Carrier tape 0.3 mm thick slides through a groove whose front wall stands 0.35 mm clear of its edge, and under the placing nozzle this sprung piece must take up that play by pressing the edge toward the opposite wall with 0.8 N. It moves in a lidded pocket 24.2 mm along the tape, 7.5 mm across and 5 mm high, with 2.2 mm corner radii, which starts 0.25 mm inside the tape's nominal edge; the pocket's wall toward the tape is the stop, and the tape passes above that wall, 0.2 to 0.5 mm under the lid. A coil spring 2.5 mm across, 5.5 mm long as fitted, pushes from the middle of the pocket's far wall, the piece must be able to yield 1 mm, and 9.6 m of tape an hour rub on it; 40 are needed a year.

The shoe rubs on moving tape all day, so it is milled from stainless 420, hardened to 50 HRC and polished. At 24 x 6.5 x 4.9 mm it has 0.1 mm of play at each end and under the lid, and 1 mm of travel in the 7.5 mm pocket.

At rest its face stands 0.6 mm proud of the groove's wall, where an arriving tape edge could catch. Each end of the face therefore falls back 1 mm over 4 mm, which puts its start behind that wall. About 15 mm of flat face remains, so the pressure on the tape's edge is only 0.8 / (15 x 0.3) = 0.18 MPa.

The spring sits in a 2.8 mm bore, 4.5 mm deep, which with the 1 mm gap behind makes up its 5.5 mm length. The bore is central and both ends are alike, so the shoe works whichever way up it is fitted. The 2.2 mm corners match the pocket's.

CAD program (CadQuery, mm):

```python
"""Edge shoe. Its face, y = 0, bears on the tape's front edge"""

import cadquery as cq

SHOE_L, SHOE_W, SHOE_T, SHOE_R, SHOE_LEAD_IN = 24, 6.5, 4.9, 2.2, (4, 1)
SHOE_BORE = 2.8
SHOE_BORE_L = 4.5

run, drop = SHOE_LEAD_IN
half = SHOE_L / 2
shoe = (
    cq.Workplane("XY")
    .polyline([(-half, -SHOE_W), (half, -SHOE_W), (half, -drop), (half - run, 0), (run - half, 0), (-half, -drop)])
    .close()
    .extrude(SHOE_T)
    .edges("|Z")
    .fillet(SHOE_R)
    .faces("<Y")
    .workplane(centerOption="CenterOfMass")
    .hole(SHOE_BORE, SHOE_BORE_L)
)

result = shoe
```
